A survey drone's batteries and electronics ride on a tray that slides in from the nose. This part is the shelf along each side wall that carries the tray.

Datum: x from the craft's centre plane, z from its tail.

- Side wall: inner face at x 91.5, 2 mm thick, ending at z 573. It has slots 20.2 long and 3.05 wide at z 478 and 538.
- A bulkhead's front face at z 443 closes the rear end.
- The tray's M3 screws stand at x 80, z 471, 520 and 560. Below each sits an anchor nut with a base of 14 (along z) x 7 mm.
- A circuit board under the tray reaches out to x 72 and must slide past.
- Load: tray and contents weigh about 1.8 kg; at 3 g each side carries 27 N.
- 3,000 a year, two per craft, left and right.

The load is small and everything lies in one plane, so a flat 2 mm ASA plate is enough. It bonds well to the side wall, and one steel-rule die cuts it in a stroke.

The inner edge is at x 75. That leaves 3 mm to the passing board, and 1.5 mm of plate beside the nuts, which reach x 76.5. The plate starts on the bulkhead at z 443 and ends at z 568, 1 mm past the last nut. Its outer front corner is cut off by 5 mm.

Two tabs, 20 mm long, reach 2 mm into the wall's slots. The slots are 1.05 mm wider than the plate is thick, so the tabs set the height only if they are held down on the slots' lower edges while glue fills the gap above them. Even if they carry everything, 27 N x 11.5 mm over 40 mm of 2 mm plate gives 12 MPa, well under ASA's strength. The three holes are 3.4 mm for M3.

The plate has no top or bottom, so turned over it serves the other side.

CAD program (build123d, mm):

```python
"""Cradle rail. Sketched as x, z"""

from build123d import *

PLATE = 2
TAIL_Z = 82
ROOT_RIB_X = 91.5
BULKHEAD_Z = {"tail": TAIL_Z - PLATE, "rear": 211, "spar": 441, "bay": 503}
TAB = 20
SCREW_X, CRADLE_SCREW_Z, RAIL_X, RAIL_END, RAIL_TABS = 80, (520, 560), 75, 568, (478, 538)
CHUTE_Z = (444, 498)
CLEARANCE = {2: 2.4, 2.5: 2.9, 3: 3.4, 4: 4.5}
SIDES = (1, -1)


def outline(points, radius=0):
    """A polygon that faces up, whichever way its points run."""
    area = sum(a[0] * b[1] - b[0] * a[1] for a, b in zip(points, points[1:] + points[:1]))
    with BuildSketch() as plan:
        Polygon(*points[::1 if area > 0 else -1], align=None)
        if radius:
            fillet(plan.vertices(), radius)
    return plan.sketch


CRADLE_SCREWS, CHUTE_SCREWS = [(side * SCREW_X, z) for side in SIDES for z in CRADLE_SCREW_Z], [(side * SCREW_X, sum(CHUTE_Z) / 2) for side in SIDES]
RAIL_HOLES = sorted(CRADLE_SCREWS + CHUTE_SCREWS, reverse=True)

start, corner = BULKHEAD_Z["spar"] + PLATE, 5
with BuildPart() as rail:
    with BuildSketch():
        add(outline([(RAIL_X, start), (RAIL_X, RAIL_END), (ROOT_RIB_X - corner, RAIL_END), (ROOT_RIB_X, RAIL_END - corner), (ROOT_RIB_X, start)]))
        with Locations(*[(ROOT_RIB_X, z) for z in RAIL_TABS]):
            Rectangle(2 * PLATE, TAB)
        with Locations(*RAIL_HOLES[:3]):
            Circle(CLEARANCE[3] / 2, mode=Mode.SUBTRACT)
    extrude(amount=PLATE / 2, both=True)

result = rail.part
```
